A sprung drive wheel on our guide robot slides up and down on two upright rods. We need 600 rods a year. Heights are from the floor, with the wheel at rest.

The rod's foot stands in a 12 mm seat whose bottom is at 37 mm. Its head enters a 12 mm seat in a plate above: the plate's underside is at 195 mm and the seat's bottom at 196.5 mm. Both seats have a 6.6 mm through hole in the middle.

Two lined plain bushes of 12 mm bore run on the rod, centred 64.5 and 101.5 mm up. The upper one's flange, 20 mm across, has its top at 109 mm. A coil spring of 17 mm inside diameter stands on that flange and presses against the plate. The wheel may drop 7 mm, and the rod itself must stop it after a rise of 6 mm.

At that stop, expect 210 N upward, and 230 N sideways from each bush in opposite directions. Dry, indoor use.

One turned piece can be slide, stop and spring guide. The lower 78 mm is 11.92 mm in diameter, which gives the bushes 0.08 mm of play over their whole travel. At 115 mm height the rod steps up to 16 mm. That shoulder meets the upper bush's flange after 6 mm, and the thicker part guides the spring with 0.5 mm of room all round.

The head steps back to 11.92 mm and bears on the bottom of its seat; the shoulder stays 1 mm short of the plate, so only one face sets the length.

At the stop the bushes' couple is 230 N × 37 mm = 8.5 N m. Even if the foot alone takes it, that is about 55 MPa beside the tapped hole, small for C45.

Both ends are tapped M6, 14 mm deep, for screws through the seats. Blackening keeps the rod's size for the bushes.

The part in CadQuery (millimetres):

```python
"""Guide rod."""

import cadquery as cq

AXLE_Z = 85
BUMP = 6
FLOOR_Z = 39
CARRIER_EAR = 23
ROD_D = 12
ROD_TOP_D = 16
TIE_Z = 195
ROD_PLAY, ROD_FOOT, ROD_HEAD = 0.08, 2, 1.5  # each rod's ends sit this deep in milled seats of chassis and tie plate
BUSH_FLANGE = 1
PITCHES = {3: 0.5, 4: 0.7, 5: 0.8, 6: 1, 8: 1.25, 12: 1, 16: 1, 22: 1}


def core_depth(d, depth):
    return depth + 3 * PITCHES[d]


def tapped(body, face, d, depth):
    """Blind threads, and the tap drill's hole beyond them."""
    body = body.faces(face).workplane().hole(d, depth)
    return body.faces(face).workplane().hole(d - PITCHES[d], core_depth(d, depth))


def profile(steps, lead_in=0.5):
    """Radius and z along steps (diameter, from, to), with a chamfer on each outer corner."""
    points = []
    for k, (d, start, end) in enumerate(steps):
        before, after = (steps[i][0] if 0 <= i < len(steps) else 0 for i in (k - 1, k + 1))
        points += [(d / 2 - lead_in, start), (d / 2, start + lead_in)] if d > before + 2 * lead_in else [(d / 2, start)]
        points += [(d / 2, end - lead_in), (d / 2 - lead_in, end)] if d > after + 2 * lead_in else [(d / 2, end)]
    return points


def turned(steps, lead_in=0.5):
    """A solid of revolution about z."""
    points = [(0, steps[0][1]), *profile(steps, lead_in), (0, steps[-1][2])]
    return cq.Workplane("XZ").polyline(points).close().revolve(360, (0, 0, 0), (0, 1, 0))


EAR_TOP = AXLE_Z + CARRIER_EAR
SPRING_Z = EAR_TOP + BUSH_FLANGE
ROD_STEPS = [(ROD_D - ROD_PLAY, FLOOR_Z - ROD_FOOT, SPRING_Z + BUMP), (ROD_TOP_D, SPRING_Z + BUMP, TIE_Z - 1), (ROD_D - ROD_PLAY, TIE_Z - 1, TIE_Z + ROD_HEAD)]
thread = 6

part = turned(ROD_STEPS)
for end in ("<Z", ">Z"):
    part = tapped(part, end, thread, 2 * thread + 2)

result = part
```
